The free end of a robot's cross beam shows a raw profile, a bearing block and an open bore. Design the part that covers them. It keeps dust from the bearing and gives users no sharp edge to catch a hand on.

Origin: the axis of the bearing, in the beam's end face; mm, "back" being toward the machine's rear.
- The beam is 62 wide and reaches from 49 back to 7 forward; its corners have a 0.5 radius. A sheet-like cover, 58 wide, goes on to 26 forward. The cover's sides start at 18 forward, so an open slot, 11 wide, runs along the beam above and below.
- The block is 46 wide, and its bore is 12.5. The bearing, a 696 without seals, is seated from the block's inner face and lies open to the beam's inside.
- M3 threads, 7 deep: two in the block, 13 above and below the axis, and one in the beam, 33.5 back.
- Nothing protrudes from the end face.
- This face is 203 from the machine's middle. The beam's other end finishes at 215, and both should look alike.
- Light knocks by hand; indoor use.
- 600 a year, for which a small mould can be bought.

The two beam ends should match, so the part has to add 215 - 203 = 12 mm. Solid plastic of that depth would sink and cool slowly, so I mould a hollow ABS shell with 2 mm walls and 1° of draft.

It measures 62 x 75 mm and covers profile, block and cover in one piece. Its outer edges have a 3 mm radius, except at the back, and the beam's corners only 0.5 mm. With 3 mm at the two back corners too, the cut profile would stand out past the cap by (3 - 0.5) x 0.41 = 1 mm, a sharp edge that can catch a hand. The two cap edges that run outward from these corners therefore have a 0.5 mm radius. So has the outer edge that joins them, since two 3 mm edges would meet in a crease over so small a corner. Along these three edges the wall is 3 mm thick instead of 2 mm, and a faint sink mark may show there, at the machine's rear.

The cap alone can't keep dust from the bearing. Its hollow is 58 mm wide at the end face and the block 46 mm, so on each side an opening of 6 x 11 mm leads from the slot into the hollow, and from there into the bore. A collar on the cap would close only this way: the bearing's other side faces the beam's inside, and the slots lead there too. I therefore ask the bearing block's designer to fit a 696-2RS in place of the open 696. It has seals on both sides, measures the same 6 x 15 x 5 mm and fits the same block, so the cap needs no change for it. With the open bearing this need isn't met.

Three screws hold it, two in the block and one in the beam, so it is drawn against both. Each sits in a tube that runs from the outer face down to the end face, where a 2 mm floor with a 3.8 mm hole takes the clamping force. The screw heads lie deep in the tubes, and the thin outer face isn't bent when they are tightened. The holes leave 0.4 mm round each M3 screw, but the 6.2 mm tubes leave only 0.35 mm round its 5.5 mm head, so 0.35 mm is there for differences between block and beam.

The model, in CadQuery:

```python
"""Beam cap. The origin lies in the beam's end face, 30 back of the bearing's axis; x points up, y forward and z out from the beam."""

import cadquery as cq

DRAFT = 1
FLOOR_UNDER = -7
WALL_HALF = 31
SCREW_HEIGHT = 30
COVER_TOP = 56
BEAM_BACK = -19
CAP_WALL = 2
CAP_RADIUS = 3
DIE_RADIUS = 0.5  # the beam's own corners
BEAM_CAP = 12
BEAM_CAP_SCREW_Y = 13
BEAM_CAP_SCREWS = [(-BEAM_CAP_SCREW_Y, SCREW_HEIGHT), (BEAM_CAP_SCREW_Y, SCREW_HEIGHT), (0, FLOOR_UNDER / 2)]


def cap_body(half, span, height, wall=0):
    """A cap's outside, or with a wall the room in it."""
    body = (
        cq.Workplane("XY")
        .moveTo(0, (span[0] + span[1]) / 2)
        .rect(2 * (half - wall), span[1] - span[0] - 2 * wall)
        .extrude(height - wall, taper=DRAFT)
    )
    if wall:
        return body.edges("not <Z").fillet(CAP_RADIUS - wall)

    at_back = lambda edge: edge.Center().y < span[0] + 1
    above_base = lambda edge: edge.Center().z > 0.01
    body = body.edges().filter(lambda e: above_base(e) and not at_back(e)).fillet(CAP_RADIUS)
    # the back's edges now form one smooth line, and are rounded like the beam's corners
    return body.edges().filter(lambda e: above_base(e) and at_back(e)).fillet(DIE_RADIUS)


def cap(half, span, height, screws):
    posts = cq.Workplane("XY").pushPoints(screws).circle(4.7).extrude(height - 1, taper=-DRAFT)
    wells = (
        cq.Workplane("XY", origin=(0, 0, CAP_WALL))
        .pushPoints(screws)
        .circle(3.1)
        .extrude(height, taper=-DRAFT)
    )
    holes = cq.Workplane("XY").pushPoints(screws).circle(3.8 / 2).extrude(CAP_WALL)
    return (
        cap_body(half, span, height)
        .cut(cap_body(half, span, height, CAP_WALL))
        .union(posts)
        .cut(wells)
        .cut(holes)
    )


END_CAP = (WALL_HALF, (BEAM_BACK, COVER_TOP), BEAM_CAP)

result = cap(*END_CAP, BEAM_CAP_SCREWS)
```
